This is the moving finger of a gripper for conveyor rollers of 168 mm diameter. It presses the roller into two fixed vees.

Coordinates are in mm from the tool flange's centre: first sideways, then outward. The roller's centre is at (0, 205). The finger turns on a 25 mm pin at (115, 125) and opens by 35 degrees. A small ram drives it by a 12 mm pin at (115, 50), pushing sideways with 6.9 kN; the ram's fork has a slot of 21 mm. The finger must press along a line through the roller's centre, 35 degrees outward from the sideways axis, through a rubber pad 44 mm long and 6 thick. The fixed cheeks stand 166 mm apart, with the finger midway, kept there by a loose spacer on each side of it on the 25 mm pin, 34 mm across and 72.4 long. The roller weighs 40 kg and is set down on a slope of 45 degrees along its axis.

Outdoor use. Three a year.

Its main loads lie in one plane, so the finger can be a flat lever: 20 mm S355, laser-cut, with both pin holes reamed. The thickness fills the ram's 21 mm fork with 1 mm of play.

The ram works on a 75 mm lever: 6.9 kN × 0.075 = 515 N m. The pad's line passes 131 mm from the pivot, so it presses with 3.9 kN. Bending is greatest at the pivot. There the finger is 54 mm wide, and with the 25 mm hole taken out the stress is 515,000 / 8,760 = 59 MPa. From there it narrows to a rounded tail with 7 mm of steel round the small pin.

On the slope the roller's weight also pushes across the finger, with 40 × 9.81 × sin 45° = 277 N if the pad takes it all. The pad lies 138 mm from the pivot, where the section's modulus this way is 29 × 20² / 6 = 1,930 mm³, so this adds 277 × 138 / 1,930 = 20 MPa. The sum of 79 MPa is far below the 345 MPa at which S355 of this thickness yields.

The pad's face lies 90 mm from the roller's centre, which is the roller's radius plus the pad. It is square to the line of push and 48 mm long, so the 44 mm pad has a margin at each end.

CAD program (FreeCAD, mm):

```python
"""Gripper thumb."""

import math

import FreeCAD as App
import Part
from FreeCAD import Vector

THUMB_T = 20
GRIP_PIN = 25
THUMB_PIN = 12
GRIP_CENTRE = (0, 205)
GRIP_PIVOT = (115, 125)
GRIP_TAIL = (115, 50)
THUMB_ANGLE = 35
PAD = (44, 6)
IDLER_D = 168


def thumb_face():
    """The middle of the face that carries the pad, the way out from the roller, and the way along the face."""
    angle = math.radians(THUMB_ANGLE)
    outward = Vector(math.cos(angle), math.sin(angle), 0)
    along = Vector(-math.sin(angle), math.cos(angle), 0)
    return Vector(*GRIP_CENTRE, 0) + outward * (IDLER_D / 2 + PAD[1]), outward, along


face, outward, along = thumb_face()
x, z = GRIP_PIVOT
tail_right = Vector(x + 13, GRIP_TAIL[1], 0)
tail_left = Vector(x - 13, GRIP_TAIL[1], 0)
sides = Part.makePolygon([
    tail_right,
    Vector(x + 27, z, 0),
    Vector(x + 14, 235, 0),
    face + along * 24 + outward * 14,
    face + along * 24,
    face - along * 24,
    Vector(x - 20, 190, 0),
    Vector(x - 27, z, 0),
    tail_left,
])
tail = Part.Arc(tail_left, Vector(GRIP_TAIL[0], GRIP_TAIL[1] - 13, 0), tail_right).toShape()
thumb = Part.Face(Part.Wire(sides.Edges + [tail])).extrude(Vector(0, 0, THUMB_T))

thumb = thumb.cut(Part.makeCylinder(THUMB_PIN / 2, THUMB_T + 2, Vector(*GRIP_TAIL, -1)))
thumb = thumb.cut(Part.makeCylinder(GRIP_PIN / 2, THUMB_T + 2, Vector(*GRIP_PIVOT, -1)))

result = thumb
Part.show(result)
```
